Please design the power key of a hand-held remote. The thumb must find it without looking and know it from the other keys. Heights are from the circuit board's upper face.

The key works through a 7.2 mm hole in a face whose outside is at z 10 and inside at z 8.7. Straight below, on the board, stands a small switch. Its plunger is 1.8 mm wide with its top at z 2, travels 0.2 mm and springs back by itself. The key is laid into the face from behind before the board goes in; after that it must not fall out or rattle far, whichever way the remote is held. It gets thumb pressure only. One per remote, 100,000 a year.

Since the switch brings its own spring, the key only has to pass on the push and stay captive. One piece of ABS, injection moulded, does both.

The cap is 6.7 mm across at the top and slightly wider below, so it slides in the 7.2 mm hole with about 0.2 mm all round. It stands 2.3 mm proud with a rounded edge. A ring-and-bar mark, sunk 0.2 mm, tells the thumb which key it is.

Behind the face a flange of 9 mm keeps the key in. It lies 0.3 mm under the face when the key rests on its switch, so the switch is never held down by the shell.

A 2 mm stem in the middle reaches down to the plunger at z 2. The cap is hollow round it, which keeps the walls near 1 mm and limits the sink mark on top. The mould parts through the flange and is gated at its edge, out of sight.

CAD program (build123d, mm):

```python
"""Round key."""

import math
from build123d import *

DRAFT = 0.75
KEY_LIFT = 0.3
TACT_H = 2
R_WALL = 1.3
R_FACE = 10
ROUND_KEY_R = 3.4
ROUND_KEY_TOP = 12.3


def taper(height, angle=DRAFT):
    return abs(height) * math.tan(math.radians(angle))


class Post(BasePartObject):
    """A drafted boss or core pin along z, with this radius at its free end."""

    def __init__(self, radius, free, root, draft=DRAFT, mode=Mode.ADD):
        plane, high = Plane((0, 0, free), x_dir=(1, 0, 0), z_dir=(0, 0, root - free)), abs(root - free)
        super().__init__(Solid.make_cone(radius, radius + taper(high, draft), high, plane) if draft else Solid.make_cylinder(radius, high, plane), mode=mode)


def power_mark(radius, line):
    """A sunk ring and bar that the finger feels, open toward -y."""
    with BuildSketch() as mark:
        Circle(radius)
        Circle(radius - line, mode=Mode.SUBTRACT)
        with Locations((0, -0.77 * radius)):
            Rectangle(0.77 * radius, 0.77 * radius, mode=Mode.SUBTRACT)
        with Locations((0, -0.6 * radius)):
            SlotOverall(radius, 0.25 * radius, rotation=90)
    return mark.sketch


flange = R_FACE - R_WALL - KEY_LIFT
with BuildPart() as key:
    Post(ROUND_KEY_R - 0.05, ROUND_KEY_TOP, flange, 1)
    fillet(key.edges().group_by(Axis.Z)[-1], 0.7)
    Post(ROUND_KEY_R + 1.1, flange, flange - 1, 0)
    Post(ROUND_KEY_R - 1.05, ROUND_KEY_TOP - 1.3, flange - 1, 1, mode=Mode.SUBTRACT)
    Post(1, TACT_H, ROUND_KEY_TOP - 1)
    with BuildSketch(Plane.XY.offset(ROUND_KEY_TOP)):
        add(power_mark(2, 0.5), rotation=180)
    extrude(amount=-0.2, mode=Mode.SUBTRACT)

result = key.part
```
